- Keeps a plastic wheel on its fixed axle stub on a pool cleaning robot.
- Stub end: flat, about 21 mm across, with a central hole for a 4.2 mm thread-forming screw (head 8 mm across, 3.5 high) and two 3 mm pegs, 2.5 long, 6.3 mm either side of centre.
- The wheel's hub turns round the stub. Its end is a ring from 27 to 32 mm across, 0.5 mm behind the stub's end.
- A cap closes the wheel about 7 mm beyond the stub's end, and the screw head must clear it.
- Outward push from the wheel: about 50 N, when the robot is dragged sideways full of water.
- The turning wheel must not loosen the screw.
- Wet, chlorinated, some sand. 120,000 a year.

The hub's ring ends at 32 mm, so a 40 mm disc covers it all with room to spare. Its flat face is the wheel's end stop.

A hub that rubs on the disc would try to turn it, and the screw with it. Two 3.2 mm holes drop over the stub's pegs, so the disc stands still and the screw sees no torque.

It is 3 mm thick. That is more than the pegs' 2.5 mm, so they stay below its outer face. The screw head reaches 4 mm from the centre and the pegs begin at 4.8 mm, so it clamps the disc and not the pegs. The head ends at 6.5 mm, just under the cap. With 50 N spread round the hub's ring, some 10 mm outside the screw head, bending stays below about 15 MPa, well within ASA.

ASA, injection moulded, takes the chlorine. The outer edge is bevelled, and the disc needs no slides.

The model, in CadQuery:

```python
"""Wheel disc."""

import cadquery as cq

BIG_CLEAR = 4.8
STUB_KEYS = [(-6.3, 0), (6.3, 0)]

disc = (
    cq.Workplane("XY")
    .circle(20)
    .extrude(3)
    .faces(">Z")
    .edges()
    .chamfer(0.8)
    .faces(">Z")
    .workplane(origin=(0, 0, 3))
    .hole(BIG_CLEAR)
    .pushPoints(STUB_KEYS)
    .hole(3.2)
)

result = disc
```
